Design the propeller guard for one motor of a small quadcopter. One shape must serve all four arms: 12,000 a year.

Datum: motor axis, z = 0 on the arm's top face, +x outward. The arm is 2.5 mm thick, with a 17 mm round pad, a 4.5 mm hole on the axis and a 2.2 mm hole at x = 6. The motor stands on your part: flange 14 mm across and 2 mm thick, with 3.2 mm notches on the x and y axes. Four M2 × 7 screws on a 9 mm circle, at 45°, come up through the arm and must end flush with the flange. A 3.1 mm clip and the shaft project 1.3 mm below the flange. Leads leave toward -x.

The propeller is 50.8 mm across; its blades start 11.8 mm above the flange's underside. Shield its outward half from walls. A neighbour stands beyond a plane 27.5 mm from the axis, facing 125.3° from +x on either side. A 12 N knock on the rim, up or inward, must not reach the blades. Use is in halls and on dry grass, in humid air.

PA6 bends under a knock and recovers, and at this volume it is injection moulded, with 1° of draft along z on all but the screw holes, the clip's relief and the bore below it, which are straight and at most 2.5 mm deep. The 7 mm screw, less arm and flange, leaves 2.5 mm for the foot.

A 4.4 mm pilot and a 2.1 mm peg locate the foot on the arm. A collar 2 mm high, bored 14.1 mm, reaches more than half way round the motor, and a key in one notch sets its angle. It is open toward -x for the leads. A relief 3.8 mm wide and 1.7 mm deep clears the clip.

The half-round rim is 2 mm thick and 4 mm high. Its inner face, at 30 mm radius, clears the blades by 4.6 mm. An eye with a 1.3 mm hole ends it each side, just short of the neighbour's plane.

Three struts, 2.7 mm wide at the foot, curve below the propeller. Should one take all 12 N, its root, 4.7 mm deep and 22.5 mm from the rim, sees about 28 MPa before any stress concentration; moist nylon yields near 45. The gap left under the knock is to be tested.

The part in FreeCAD (millimetres):

```python
"""Guard."""

import math
import FreeCAD as App
import Part
from FreeCAD import Vector

M2_CLEAR = 2.2
DRAFT = 1
MOTOR_PCD, PILOT_HOLE_D, PEG_AT = 9, 4.5, 6  # 11-series motor mount: four M2 on a 9 mm circle; two more holes locate the guard
FOOT_D, FOOT_T = 17, 2.5
COLLAR_H, COLLAR_END, SEAT_PLAY = 2, -2.5, 0.1  # the collar ties the struts' roots together and centres the motor
KEY_L, PILOT_L, PILOT_BORE, GUARD_LEAD_IN = 1, 1.5, 2.4, 0.3  # a key clocks the motor; a pilot and a peg locate the guard on the arm
CLIP_RELIEF_D, CLIP_RELIEF_H = 3.8, 1.7
RIM_R, RIM_T, RIM_Z, RIM_H = 31, 2, 12, 4
EYE_D, EYE_HOLE_D = 4, 1.3
STRUT_W, STRUT_ANGLES, STRUT_BLEND, BOWL_FROM = 2.7, (-83, 0, 83), 0.6, 9.5
STRUT_TS = (4.8, 3.9, 2.4)  # depth at the foot, half way and at the rim: a knock of 12 N must stop short of the blades
MOTOR_D = 14
NOTCH_W = 3.2
MOTOR_HOLES = [App.Rotation(Vector(0, 0, 1), angle).multVec(Vector(MOTOR_PCD / 2, 0, 0)) for angle in (45, 135, 225, 315)]
PEG = Vector(PEG_AT, 0, 0)


def bowl(lift):
    """The arc that the struts follow from the foot up to the rim, in radius and height: their underside, or lift inside it."""
    run = RIM_R - EYE_D / 2 - 0.2 - BOWL_FROM
    radius = (run**2 + RIM_Z**2) / (2 * RIM_Z)
    sweep = math.asin(run / radius)
    return [Vector(BOWL_FROM + (radius - lift) * math.sin(a), 0, radius - (radius - lift) * math.cos(a)) for a in (0, sweep / 2, sweep)]


lean, c = math.tan(math.radians(DRAFT)), GUARD_LEAD_IN
seat, top = (MOTOR_D + SEAT_PLAY) / 2, FOOT_T + COLLAR_H

under, over = bowl(0), [bowl(thickness)[k] for k, thickness in enumerate(STRUT_TS)]
rim_end = Part.makePolygon([under[2], Vector(RIM_R, 0, RIM_Z), Vector(RIM_R, 0, RIM_Z + RIM_H - 0.8), over[2]])
foot_end = Part.makePolygon([over[0], Vector(seat, 0, top), Vector(seat, 0, 0), under[0]])
outline = Part.Wire([Part.Arc(*under).toShape()] + rim_end.Edges + [Part.Arc(*reversed(over)).toShape()] + foot_end.Edges)
strut = Part.Face(outline).translated(Vector(0, -STRUT_W, 0)).extrude(Vector(0, 2 * STRUT_W, 0))
low, high = STRUT_W / 2, STRUT_W / 2 - (RIM_Z + RIM_H) * lean
flanks = Part.makePolygon([
    Vector(0, -low, 0),
    Vector(0, low, 0),
    Vector(0, high, RIM_Z + RIM_H),
    Vector(0, -high, RIM_Z + RIM_H),
    Vector(0, -low, 0),
])
strut = strut.common(Part.Face(flanks).extrude(Vector(RIM_R + RIM_T, 0, 0)))

# for the motor's flange; it opens toward the hull, where the leads leave
profile = Part.makePolygon([
    Vector(0, 0, FOOT_T),
    Vector(-seat, 0, FOOT_T),
    Vector(-(seat + COLLAR_H * lean), 0, top - c),
    Vector(-(seat + COLLAR_H * lean + c), 0, top),
    Vector(0, 0, top),
    Vector(0, 0, FOOT_T),
])
pocket = Part.Face(profile).revolve(Vector(0, 0, 0), Vector(0, 0, 1), 360)
sections = []
for z, inset in ((top, 0), (FOOT_T, COLLAR_H * lean)):
    x1, x2, y = COLLAR_END - FOOT_D + inset, COLLAR_END - inset, FOOT_D - inset
    sections.append(Part.makePolygon([Vector(x1, -y, z), Vector(x2, -y, z), Vector(x2, y, z), Vector(x1, y, z), Vector(x1, -y, z)]))
pocket = pocket.fuse(Part.makeLoft(sections, True, True)).removeSplitter()
key_h, key_w = COLLAR_H - 2 * c, (NOTCH_W - SEAT_PLAY) / 2
inset = key_h * lean
key = Part.makeWedge(-KEY_L, 0, -key_w, -key_w + inset, -KEY_L + inset, KEY_L, key_h, key_w, key_w - inset, KEY_L - inset)
key.rotate(Vector(0, 0, 0), Vector(1, 0, 0), 90)
key.translate(Vector(seat, 0, FOOT_T))
pocket = pocket.cut(key)

low, high = RIM_T / 2, RIM_T / 2 - RIM_H * lean
section = Part.makePolygon([
    Vector(0, -RIM_R - low, RIM_Z),
    Vector(0, -RIM_R + low, RIM_Z),
    Vector(0, -RIM_R + high, RIM_Z + RIM_H),
    Vector(0, -RIM_R - high, RIM_Z + RIM_H),
    Vector(0, -RIM_R - low, RIM_Z),
])
rim = Part.Face(section).revolve(Vector(0, 0, 0), Vector(0, 0, 1), 180)
rim = rim.makeFillet(0.6, [e for e in rim.Edges if isinstance(e.Curve, Part.Circle) and e.CenterOfMass.z > RIM_Z + RIM_H - 0.01])
eyes, eye_holes = [], []
for place in (Vector(0, RIM_R, RIM_Z), Vector(0, -RIM_R, RIM_Z)):
    eyes.append(Part.makeCone(EYE_D / 2, EYE_D / 2 - RIM_H * lean, RIM_H, place))
    eye_holes.append(Part.makeCone(EYE_HOLE_D / 2 + RIM_H * lean, EYE_HOLE_D / 2, RIM_H, place))
guard = rim.multiFuse(eyes).removeSplitter().cut(eye_holes)
foot = Part.makeCone(FOOT_D / 2, FOOT_D / 2 - top * lean, top)
struts = [strut.rotated(Vector(0, 0, 0), Vector(0, 0, 1), angle) for angle in STRUT_ANGLES]
guard = guard.multiFuse([foot] + struts).removeSplitter()
guard = guard.makeFillet(STRUT_BLEND, [e for e in guard.Edges if isinstance(e.Curve, Part.Parabola)])  # where the struts' flanks meet foot and rim
guard = guard.cut(pocket)
for place, hole in ((Vector(0, 0, 0), PILOT_HOLE_D), (PEG, M2_CLEAR)):
    radius = (hole - SEAT_PLAY) / 2
    guard = guard.fuse(Part.makeCone(radius, radius - PILOT_L * lean, PILOT_L, place, Vector(0, 0, -1)))
guard = guard.makeChamfer(c, [e for e in guard.Edges if e.CenterOfMass.z < -PILOT_L + 0.01])
guard = guard.cut(Part.makeCylinder(PILOT_BORE / 2, PILOT_L + FOOT_T, Vector(0, 0, -PILOT_L)))
guard = guard.cut(Part.makeCylinder(CLIP_RELIEF_D / 2, CLIP_RELIEF_H, Vector(0, 0, FOOT_T - CLIP_RELIEF_H)))
guard = guard.cut([Part.makeCylinder(M2_CLEAR / 2, FOOT_T, place) for place in MOTOR_HOLES])

result = guard
Part.show(result)
```
